- Turns with the two discs of a roller that holds up the top run of a rubber track, under water and in grit.
- Runs in two polymer bushes of 12.06 mm bore, 12 mm long. Their outer faces are 71 mm apart.
- At each end a cup-shaped aluminium sleeve of 12 mm bore carries a disc. The sleeve's inner edge must stand 36 mm from the middle, and its floor is 8.5 mm further out. An M6 screw through the floor clamps the sleeve to the axle.
- The track's own weight puts about 25 N on the roller. Allow ten times that for knocks, shared by two discs centred 45 mm from the middle.
- About 180 rpm at full speed.
- 120 needed a year.

Because each sleeve is a cup clamped against the axle's end, the axle needs no shoulders. It can be a plain 304 bar, 11.96 mm in diameter, ground in one pass. That leaves 0.1 mm of running clearance in the bushes and 0.04 mm in the sleeves, with a smooth surface for the polymer.

Its length sets the end play. At 89 mm the cup floors land 44.5 mm from the middle, the cups' inner edges stand at 36, and 0.5 mm stays free at each bush.

Each end is tapped M6, 15 mm deep, and chamfered 0.5 mm to enter the bushes. The load is small: 125 N at 15.5 mm outside the bush's middle gives 1,940 N·mm, or about 12 MPa with the tapped hole taken out. The diameter therefore follows the bushes, not the strength.

CAD program (FreeCAD, mm):

```python
"""Roller axle."""

import FreeCAD as App
import Part
from FreeCAD import Vector

ROLLER_WEB = 48
ROLLER_AXLE_END = ROLLER_WEB - 3.5
AXLE_TAP = 15

end = ROLLER_AXLE_END

axle = Part.makeCylinder(5.98, 2 * end, Vector(0, 0, -end))
rims = [e for e in axle.Edges if isinstance(e.Curve, Part.Circle)]
axle = axle.makeChamfer(0.5, rims)

for side in (1, -1):
    start = Vector(0, 0, side * end)
    inward = Vector(0, 0, -side)
    axle = axle.cut(Part.makeCylinder(3, AXLE_TAP, start, inward))
    axle = axle.cut(Part.makeCylinder(2.5, AXLE_TAP + 3, start, inward))

result = axle
Part.show(result)
```
